A small air cylinder that will move a gauge is held by its rear end only, and this part holds it. The cylinder's body is 52 mm square, with four M6 threads on a 38 mm square in its rear face. A welded steel shelf runs along one side of the body, 26 mm from the cylinder's axis and 56 mm high, and is the only structure to fix to. It is 10 mm thick and ends 12 mm behind the cylinder's rear face. The cylinder pushes or pulls with up to 870 N along its axis and weighs about 2 kg with its moving parts. The fixing screws must be reachable from behind. The machine shop needs 12 a year.

The shelf is steel and close by, so the simplest holder is a small plate standing on it at right angles: S235, laser-cut with its holes and welded along one edge.

It is 54 mm wide and 56 mm high, as high as the shelf, and reaches 2 mm past the cylinder's far side. Four 6.6 mm holes pass M6 screws from behind.

The push bends the plate at the weld, 26 mm from the axis. With 12 mm thickness the stress is 870 × 26 / (56 × 12² / 6) = 17 MPa. Half the thickness would give four times that, still safe, but the cylinder would rock more under its gauge.

The weld itself would be too weak without a bevel. In front, the cylinder lies against plate and shelf and leaves no room for a fillet; behind, the plate is flush with the shelf's end. A plain bead there, 3 mm deep, would see 870 × 26 / (56 × 3² / 6) = 269 MPa, above the 235 MPa at which S235 yields. In the plate, a bevel deep enough would cut into the screw holes, which begin 3.7 mm from its edge. So the plate's edge stays square, and the shelf's designer is asked for a bevel of 8 mm × 45° on the shelf's end, on the side that meets the plate, cut before welding. Filled from behind and ground flush, it brings the stress down to 870 × 26 / (56 × 8² / 6) = 38 MPa.

CAD program (CadQuery, mm):

```python
"""Aux lug."""

import cadquery as cq

CLEAR = {3: 3.4, 4: 4.5, 5: 5.5, 6: 6.6, 8: 9, 10: 11, 12: 13.5, 16: 17.5}
SMALL_W = 52
SMALL_SCREWS = [(u, v) for u in (-38 / 2, 38 / 2) for v in (-38 / 2, 38 / 2)]
AUX_PLATE_T = 12

lug = (
    cq.Workplane("YZ")
    .center(-1, 0)
    .rect(SMALL_W + 2, SMALL_W + 4)  # the welded edge stays square; the shelf's end needs the bevel before welding
    .center(1, 0)
    .pushPoints(SMALL_SCREWS)
    .circle(CLEAR[6] / 2)
    .extrude(-AUX_PLATE_T)
)

result = lug
```
